Design the joint that holds a small airplane's fin on its tail boom. The operator must be able to take the tail off with one hand tool, working from the right, and it must go back on level every time. Distances are from the boom's rear end, on its axis. The boom is an 8 x 6 mm carbon tube with a 2.05 mm wide slot in its right wall, whose last 6.3 mm are free. Directly behind it sits a connector plug, 5.68 mm in diameter and 4 mm long, with a flat 2.4 mm from the axis on the right; its leads go on aft.

The line of the fin's 4 mm spar meets the axis 6 mm aft and leans back 38 degrees from vertical; the spar itself starts 8 mm up that line, clear of the leads. The fin's foam begins 31.5 mm ahead and closes round the part in a pocket 11.7 mm in diameter, from 25.1 mm ahead to 24.1 mm aft. The tail presses down with 11 N at 92 mm aft, and the fin pushes sideways with 5 N, 48 mm above the axis. We need 3,000 a year, for outdoor use.

I make this a slit collar that one M2.5 screw pinches on the boom. PA6-GF30 is stiff enough to grip and still lets the slit close, and injection moulding forms seat, key and spar branch in one piece.

The boom enters 25 mm. The bore tapers from 8.12 to 8.06 mm, so the slide that forms it can draw, and the wall round it is about 1.75 mm. The slit, 1.2 mm wide at its rear end and 1.55 mm at the mouth, runs along the front 20 mm between two lugs. The screw enters from the right and draws a threaded insert against the floor of its hole, so it cannot pull the insert out.

A 2 mm wide key enters the boom's slot to set the fin level. Its 0.05 mm of play lets the fin sit no more than 0.4 degrees off either way; a 1.84 mm key would have 0.21 mm of play and let it sit 1.6 degrees off. The side load twists with 5 x 0.048 = 0.24 N m. If the clamp slipped, the key would take 69 N on 4.8 x 0.77 = 3.7 mm², or 19 MPa. Behind the boom a flatted seat keeps the plug from turning. A 7 mm branch, open to the left, takes the spar in glue.

The model, in build123d:

```python
"""Tail socket. A slit collar: its screw pinches it on the boom.

x runs to the left, y aft and z up; the boom's rear end lies on its axis at y = 579, z = 70.
"""

import math
from build123d import *

AXIS_Z = 70  # thrust line and boom
PLAY = 0.1  # room for glue, on the spar's diameter
SOCKET_Y, SOCKET_D, SOCKET_SLIT = (554, 603), 11.6, (1.2, 574)  # slit: width, rear end
TAIL_SCREW_AT, LUG_X, LUG_HALF = (563, 63.2), (-4.6, 5.6), 3.6  # the pinch screw's y and z; the lugs' outer faces
KEY_W, KEY_L, KEY_X, PLUG_FLAT = 2, 6, -3.1, -2.4  # keys enter slots in the boom's right wall
FIN_SPAR_Y, FIN_SPAR_RAKE, FIN_SPAR_D, FIN_SPAR_RUN, BRANCH = 585, 38, 4, (8, 122), (7, 24)
BOOM_Y = (283, 579)
M25_CLEAR = 2.7


def block(x0, x1, y0, y1, z0, z1):
    return Solid.make_box(x1 - x0, y1 - y0, z1 - z0, Plane(origin=(x0, y0, z0)))


def rod(a, b, d, d_end=None):
    way = Vector(b) - Vector(a)
    plane = Plane(origin=a, z_dir=way)
    return Solid.make_cone(d / 2, d_end / 2, way.length, plane) if d_end else Solid.make_cylinder(d / 2, way.length, plane)


def slope(degrees):
    return math.tan(math.radians(degrees))


def rectangle(u0, u1, v0, v1):
    return [(u0, v0), (u1, v0), (u1, v1), (u0, v1)]


def grown(outline, by):
    """The outline with each side moved outward."""
    points = [Vector(*p) for p in outline]
    turn = math.copysign(1, sum(a.cross(b).Z for a, b in zip(points, points[1:] + points[:1])))
    normals = [(b - a).normalized().cross(Vector(0, 0, turn)) for a, b in zip(points, points[1:] + points[:1])]
    moved = [p + (m + n) * (by / (1 + m.dot(n))) for p, m, n in zip(points, normals[-1:] + normals, normals)]
    return [(p.X, p.Y) for p in moved]


def wire(plane, outline, radius=0):
    line = Wire.make_polygon([(u, v, 0) for u, v in outline])
    return plane * (line.fillet_2d(radius, line.vertices()) if radius else line)


def prism(plane, outline, start, end, draft=0, radius=0):
    """The outline at start, carried along the plane's normal to end; with draft it shrinks on the way."""
    if not draft:
        return Solid.extrude(Face(wire(plane.offset(start), outline, radius)), plane.z_dir * (end - start))
    small = grown(outline, -abs(end - start) * slope(draft))
    return Solid.make_loft([wire(plane.offset(start), outline, radius), wire(plane.offset(end), small, radius)], ruled=True)


def on_fin_spar(run):
    return Vector(0, FIN_SPAR_Y + run * math.sin(math.radians(FIN_SPAR_RAKE)), AXIS_Z + run * math.cos(math.radians(FIN_SPAR_RAKE)))


def boom_seat():
    """The boom's seat with its slit and its key, and behind it the plug's flatted seat and the leads' way."""
    (y0, y1), (slit, slit_end), end, half = SOCKET_Y, SOCKET_SLIT, BOOM_Y[1], KEY_W / 2
    profile = [(0, y0 - 1), (4.9, y0 - 1), (4.06, y0 + 0.6), (4.03, end), (2.9, end), (2.7, y1 + 1), (0, y1 + 1)]
    key = [(end - KEY_L, -0.3), (end - KEY_L + 1.2, -half), (end, -half), (end, half), (end - KEY_L + 1.2, half), (end - KEY_L, 0.3)]
    with BuildPart() as seat:
        add(Pos(0, 0, AXIS_Z) * Solid.revolve(Face(wire(Plane.XY, profile)), 360, Axis.Y))
        add(prism(Plane.XZ, rectangle(-slit / 2, slit / 2, TAIL_SCREW_AT[1] - LUG_HALF - 1, AXIS_Z), -slit_end, 20 - y0, -0.5))
        add(Pos(0, 0, AXIS_Z) * prism(Plane.YZ, key, -6, KEY_X), mode=Mode.SUBTRACT)
        add(block(-6, PLUG_FLAT - 0.03, end, y1 + 2, AXIS_Z - 4, AXIS_Z + 4), mode=Mode.SUBTRACT)
    return seat.part


def spar_seat():
    """A trough for the fin's spar, open to the left."""
    r = (FIN_SPAR_D + PLAY) / 2
    with BuildPart() as seat:
        with BuildSketch(Plane(on_fin_spar(FIN_SPAR_RUN[0]), (1, 0, 0), on_fin_spar(1) - on_fin_spar(0))):
            with BuildLine():
                Polyline((0, r), (6, r + 0.1), (6, -r - 0.1), (0, -r))
                ThreePointArc((0, -r), (-r, 0), (0, r))
            make_face()
        extrude(amount=BRANCH[1] + 1 - FIN_SPAR_RUN[0], dir=on_fin_spar(1) - on_fin_spar(0))
    return seat.part


(y, z), (right, left) = TAIL_SCREW_AT, LUG_X
with BuildPart() as socket:
    add(rod((0, SOCKET_Y[0], AXIS_Z), (0, SOCKET_Y[1], AXIS_Z), SOCKET_D))
    add(rod(on_fin_spar(0), on_fin_spar(BRANCH[1]), BRANCH[0]))
    for x in LUG_X:
        add(prism(Plane.YZ, rectangle(y - LUG_HALF, y + LUG_HALF, z - LUG_HALF, AXIS_Z + 1), 0, x, 0.7, 2.5))
    add([boom_seat(), spar_seat()], mode=Mode.SUBTRACT)
    add(rod((right - 1, y, z), (0, y, z), M25_CLEAR + 0.1, M25_CLEAR), mode=Mode.SUBTRACT)
    add(rod((0, y, z), (left, y, z), M25_CLEAR), mode=Mode.SUBTRACT)
    add(rod((left, y, z), (left - 4, y, z), 3.34, 3.2), mode=Mode.SUBTRACT)  # for an insert, which the screw draws against the hole's floor

result = socket.part
```
